Design the front skin of a control panel. It seals the panel against spills, is wiped with 70% ethanol, and passes finger pressure on to six switches.

It lies in a recess 1.2 mm deep. Datum: a point on the recess floor, x right, y up the slope, mm. From (0, -40) the outline runs right in tangent arcs: R230 for 5°, R61 for 62°, R20 for 147°. The left half mirrors it, and one arc closes the top.

Switch stems, Ø3.5, stand 0.5 above the floor at x = 17.3, 34.6 and 51.9, y = 0 and -16.3, in Ø10 holes. They need 1.3 N and travel 0.25. A press should take less than 5 N in all, and no stem may be pressed at rest. A clear pane, 63 x 20, lies flush with the floor at (-30.5, -5) and has to be held and sealed by your part.

The film has to bend easily and still hold a raised shape. I use polycarbonate, 0.254 mm thick, hard coated because ethanol attacks the bare plastic. I estimate 3.3 N to flex a key, so about 4.6 N with the switch. Stiffness grows with the cube of thickness, so film twice as thick would far exceed 5 N.

Each key is pressed up 0.55 mm in warm film, Ø10 on top with sloping sides. Its underside then clears the stem by 0.1 mm: enough to leave the switch free, little enough not to feel loose. That counts the adhesive, a 0.05 mm layer, which lifts the film by its own thickness: keys pressed up 0.6 mm would clear the stems by 0.15 mm. That fit needs checking on first samples.

Window and outline are cut afterwards on a flat bed. The outline stays 0.3 mm inside the recess. The window is 59 x 16, so 2 mm of film overlaps the pane on every side, for adhesive. The rest is one unbroken skin.

The lower right key sets the size of all six. Between its foot, Ø11.1, and the edge of the film 2 mm is left to glue. A foot of Ø13.2 would flex at 2.3 N but leave only 1 mm, which I don't trust to keep spills out while the key is worked. The force to flex a key grows as the square of the foot's diameter shrinks: 2.3 x (13.2 / 11.1)² = 3.3 N, or about 4.6 N with the switch, still under 5 N, but close enough to measure on the first samples too.

CAD program (OpenSCAD, mm):

```openscad
// Overlay. Film with six pillow-embossed keys.

$fn = 96;

KIDNEY_Y = -40;
KIDNEY = [[230, 5], [61, 62], [20, 147]];  // radius, angle
KEY_PITCH = 17.3;
KEY_ROW = 16.3;
KEYS = [for (column = [1, 2, 3], row = [0, 1]) [KEY_PITCH * column, -KEY_ROW * row]];
FILM = 0.254;
KEY_D = 10;  // leaves 2 mm to glue beside the lower right key
KEY_H = 0.55;  // the adhesive lifts the film by another 0.05
WINDOW_AT = [-30.5, -5];
WINDOW = [59, 16];
WINDOW_R = 2;
INSET = 0.3;
STEPS = 48;  // segments per outline arc
eps = 0.01;

// The right half of an outline, without its start point.
function chain(end, heading, arcs, inset = 0, i = 0) =
    i == len(arcs) ? [] :
    let (
        radius = arcs[i][0] - inset,
        angle = arcs[i][1],
        centre = end + radius * [-sin(heading), cos(heading)],
        points = [for (k = [1:STEPS])
            let (a = heading + angle * k / STEPS)
            centre + radius * [sin(a), -cos(a)]]
    )
    concat(points, chain(points[STEPS - 1], heading + angle, arcs, inset, i + 1));

// Both halves, joined by a tangent arc that dips between the lobes.
module outline(start, arcs, inset = 0) {
    right = chain([0, start + inset], 0, arcs, inset);
    end = right[len(right) - 1];
    dip = arcs[0][1] + arcs[1][1] + arcs[2][1] - 180;
    radius = end[0] / sin(dip);
    centre = [0, end[1] + radius * cos(dip)];
    top = [for (k = [1:STEPS - 1])
        let (a = dip * (1 - 2 * k / STEPS))
        centre + radius * [sin(a), -cos(a)]];
    left = [for (i = [len(right) - 1:-1:0]) [-right[i][0], right[i][1]]];
    polygon(concat([[0, start + inset]], right, top, left));
}

module window() {
    translate(WINDOW_AT)
        offset(r = WINDOW_R)
            square([WINDOW[0] - 2 * WINDOW_R, WINDOW[1] - 2 * WINDOW_R], center = true);
}

// A pillow, extended downwards along its slope by below.
module key(below = 0) {
    translate([0, 0, -below])
        cylinder(h = KEY_H + below, r1 = KEY_D / 2 + KEY_H + below, r2 = KEY_D / 2);
}

difference() {
    union() {
        linear_extrude(height = FILM)
            difference() {
                outline(KIDNEY_Y, KIDNEY, INSET);
                window();
            }
        for (at = KEYS)
            translate([at[0], at[1], FILM]) key();
    }
    for (at = KEYS)
        translate([at[0], at[1], 0]) key(eps);
}
```
